A belt and gears drive the main brush of a robot cleaner in a flat case; this piece closes the case's open side. Datum: the brush axis at the case's mounting face, x forward, y up, z outward, in mm.

- The case's rim lies at z = 15.9. Its outline is a taut band round these centres (radius): (−3, 0.3) 12.9; (1, −0.2) 12.5; (8.2, −5.2) 3.9; (13.5, 35.2) 13.7; (1.2, 12.4) 16.1; (−15.5, −4.2) 2.9.
- Posts, 5.8 across, for 2.2 mm screws: (−13.4, 20.8), (24.6, 23.6), (1.6, 43.4).
- It holds a bronze bush, 4 × 2 long, at (1.2, 12.4), inner face at z = 14.8. The pin in it presses sideways with up to 10 N.
- The pulley under the bush ends at z = 14.6; the motor's pulley at z = 15.6.
- A wall stands at z = 20. The case's lower end hangs through an opening in the robot's floor, which is 2.5 mm thick (y = −7.8 to −5.3); the opening's edge stands at z = 18.3.
- Hair and dust must stay out.
- 60,000 a year.

The wall at z = 20 leaves 4.1 mm, but the floor's edge only 2.4 mm, so the lid is a 2 mm plate of injection-moulded ABS, 0.4 mm clear of that edge. It follows the rim and the three screw posts. A plain plate wouldn't surely keep hair out: all the screws sit at y = 20.8 or higher, so the lower end, up to 34 mm beyond them and nearest the dirt, only lies on the rim, and a warp of 0.2 mm there opens a gap wider than a hair. So a tongue runs all round just inside the rim, 0.9 mm thick, 0.2 mm clear of the case's wall and 1 mm high, to z = 14.9. Behind such a gap it still reaches 0.8 mm into the case, and a hair would have to turn twice to pass it. The plate's inner face clears the motor's pulley by 0.3 mm, and the tongue passes well outside that pulley.

The bush needs more depth than the plate can spare. An 8 mm boss stands 1 mm inward to z = 14.9, still 0.3 mm clear of the pulley below it. The seat is blind, 1.9 mm deep, with 1.1 mm of plastic left outside, so no hair reaches the pin through it. At 3.94 mm it grips the 4 mm bush.

The bush presses on its seat with 10 N / (4 × 1.9 mm) = 1.3 MPa, which ABS carries easily. The screw holes are 2.5 mm.

The model, in FreeCAD:

```python
"""Drive lid."""

import math
import FreeCAD as App
import Part
from FreeCAD import Vector

SMALL_CLEAR = 2.5
BELLY_Z = 10
STAGES = [(0.5, 11, 28), (0.5, 12, 38), (0.6, 12, 40), (0.7, 12, 36)]
CENTRES = [m * (a + b) / 2 for m, a, b in STAGES]
ROLLER_Z = 17.8
DRIVE_W = 15.9
DRIVE_MOTOR = (13.5, 35.2)
DRIVE_SCREWS = [(-13.4, 20.8), (24.6, 23.6), (1.6, 43.4)]
BELT_Z = 11.4
BELT_CENTRES = 25.85
BUSH_D, BUSH_L, BUSH_GRIP = 4, 2, 0.06


def polar(r, angle, centre=(0, 0)):
    return centre[0] + r * math.cos(math.radians(angle)), centre[1] + r * math.sin(math.radians(angle))


def bearing_of(a, b):
    return math.degrees(math.atan2(b[1] - a[1], b[0] - a[0]))


def meeting(a, ra, b, rb, side):
    """The point ra from a and rb from b, left (1) or right (-1) of the line from a to b."""
    d = math.dist(a, b)
    return polar(ra, bearing_of(a, b) + side * math.degrees(math.acos((ra * ra + d * d - rb * rb) / (2 * ra * d))), a)


DRIVE_IDLER = meeting((0, 0), CENTRES[1], DRIVE_MOTOR, BELT_CENTRES, 1)


def disc(r, centre, z0, z1):
    return Part.makeCylinder(r, z1 - z0, Vector(*centre, z0))


def band(*circles):
    """The outline of a taut band round circles (centre, radius), given counter-clockwise."""
    ring = list(zip(circles, circles[1:] + circles[:1]))
    normals = [bearing_of(a, b) - math.degrees(math.acos((ra - rb) / math.dist(a, b))) for (a, ra), (b, rb) in ring]
    edges = []
    for k, ((a, ra), (b, rb)) in enumerate(ring):
        sweep = (normals[k] - normals[k - 1]) % 360
        start, middle, end = [
            Vector(*polar(ra, angle, a), 0)
            for angle in (normals[k - 1], normals[k - 1] + sweep / 2, normals[k])
        ]
        edges.append(Part.Arc(start, middle, end).toShape())
        edges.append(Part.LineSegment(end, Vector(*polar(rb, normals[k], b), 0)).toShape())
    return Part.Face(Part.Wire(edges))


def prism(profile, z0, z1):
    """The profile extruded from z0 to z1."""
    return profile.translated(Vector(0, 0, z0)).extrude(Vector(0, 0, z1 - z0))


def drive_plan(more=0):
    belly = ROLLER_Z - BELLY_Z
    return band(((-3, 0.3), 11.2 + more), ((1, -0.2), 10.8 + more), ((8.2, 2.6 - belly), 2.2 + more), (DRIVE_MOTOR, 12 + more), (DRIVE_IDLER, 14.4 + more), ((-15.5, 3.6 - belly), 1.2 + more))


lid = prism(drive_plan(1.7), DRIVE_W, DRIVE_W + 2)
lid = lid.multiFuse([disc(2.9, c, DRIVE_W, DRIVE_W + 2) for c in DRIVE_SCREWS]).removeSplitter()

# tongue that keeps hair out, also where no screw holds the lid down
tongue = prism(drive_plan(-0.2), BELT_Z + 3.5, DRIVE_W).cut(prism(drive_plan(-1.1), BELT_Z + 3.5, DRIVE_W))
bush = disc(BUSH_D / 2 + 2, DRIVE_IDLER, BELT_Z + 3.5, DRIVE_W)
lid = lid.multiFuse([tongue, bush]).removeSplitter()

lid = lid.cut(disc((BUSH_D - BUSH_GRIP) / 2, DRIVE_IDLER, BELT_Z + 3.5, BELT_Z + 3.4 + BUSH_L))
for centre in DRIVE_SCREWS:
    lid = lid.cut(disc(SMALL_CLEAR / 2, centre, DRIVE_W, DRIVE_W + 2))

result = lid.removeSplitter()
Part.show(result)
```
